Dust and splashed water must be kept out where a plastic cap closes the housing of a robot's wrist joint. The housing is a tube of 80 mm outside and 71 mm inside, cut by a plane that rises 47 mm across its diameter; the cap's edge is 2.5 mm wide, follows the housing's outside, and stops 1.35 mm from this slanted seat. Four small screws pull the cap down, so the seal must yield easily, and it must stay in place while the cap is off. With three in each robot, 1,500 are used a year.

The cap is light and has only four screws, so I use soft closed-cell foam, 2 mm thick. Squeezed to 1.35 mm it gives up a third of its height, which takes up the unevenness of a painted casting and a moulded edge. An adhesive back keeps it on the housing.

On the slope, the round wall becomes an oval. The gasket is 90.5 x 78 mm outside and 82.3 x 71 inside. Its inner edge follows the bore, and its outer edge stays 1 mm inside the housing's skin at the sides, so that it doesn't show or catch. That still leaves more than 1 mm of foam under the cap's edge. It is a flat outline in sheet, so a steel-rule die cuts it in one stroke.

The model, in FreeCAD:

```python
"""Wrist gasket, drawn flat about its own centre, not in the joint's place: x runs up the slope, and z = 0 is the face that sticks to the housing."""

import FreeCAD as App
import Part
from FreeCAD import Vector

radius = 40
GASKET = 2
cut_low = 3  # the cap's slanted seat, opposite the neck
cut_high = 50  # and on the neck's side
wall = 4.5
room = radius - wall


def slant():
    """The seat of the cap."""
    return Part.Plane(Vector(0, 0, (cut_low + cut_high) / 2), Vector(cut_low - cut_high, 0, 2 * radius))


def gasket_ovals():
    return [(r / slant().Axis.z, r) for r in (radius - 1, room)]


def oval_plate(major, minor):
    edge = Part.Ellipse(Vector(0, 0, 0), major, minor).toShape()
    return Part.Face(Part.Wire([edge])).extrude(Vector(0, 0, GASKET))


outer, inner = gasket_ovals()
part = oval_plate(*outer).cut(oval_plate(*inner))

result = part
Part.show(result)
```
